Where a robot's wheel meets its hull, a 30 × 40 × 7 lip seal turns with the wheel at up to 145 rpm, and it needs something to run on. The axle inside it is soft aluminium, 24.98 mm in diameter, and stands still. Measured outward from the hull's face, a fixed boss has its seat at 17, the seal fills 19.5 to 26.5, and the inner ring of a 25 × 42 × 9 bearing starts at 27. The same piece has to pass the wheel's side thrust, about 250 N, from that ring to the boss. It is pushed in last, from the hull's side, through a seal that is already in place. Wet grit gets this far, and 240 are needed a year.

Grit caught under a seal lip would soon cut a groove in the aluminium axle, so the lip gets its own hard ring. Type 420 stainless can be hardened to 50 HRC and resists rust in the wet.

The ring is turned, hardened in oil, and then plunge-ground to 30 mm. Plunge grinding leaves no spiral marks, which could pump water past the lip as the wheel turns.

It fills the 10 mm between boss and bearing, so it also serves as the axle's shoulder. With a wall of 2.5 mm, 250 N of thrust is no burden. The bore is 25.02 mm, which leaves 0.04 mm on the diameter for adhesive.

The end that goes in first tapers by 0.7 mm over 1.5 mm. It opens the lips gently instead of cutting them, and keeps the ring's edge away from the turning part of the bearing.

CAD program (build123d, mm):

```python
"""Seal collar. The lip seal's hard, plunge-ground track; it also is the axle's shoulder on the boss."""

from build123d import *

BOSS_FLOOR = 17
COVER_BEARING_Z = 27
SEAL_TRACK = 30
TRACK_BORE = 25.02


def turned(*points):
    """Half section (radius, z) of a round piece."""
    with BuildSketch(Plane.XZ) as section:
        with BuildLine():
            Polyline(*points, close=True)
        make_face()
    return section.sketch


TRACK_OUTSIDE = [(SEAL_TRACK / 2, BOSS_FLOOR), (SEAL_TRACK / 2, COVER_BEARING_Z - 1.5), (SEAL_TRACK / 2 - 0.7, COVER_BEARING_Z)]
TRACK_INSIDE = [(TRACK_BORE / 2, BOSS_FLOOR), (TRACK_BORE / 2, COVER_BEARING_Z - 0.5), (TRACK_BORE / 2 + 0.5, COVER_BEARING_Z)]

with BuildPart() as collar:
    revolve(turned(*TRACK_OUTSIDE, *TRACK_INSIDE[::-1]), Axis.Z)

result = collar.part
```
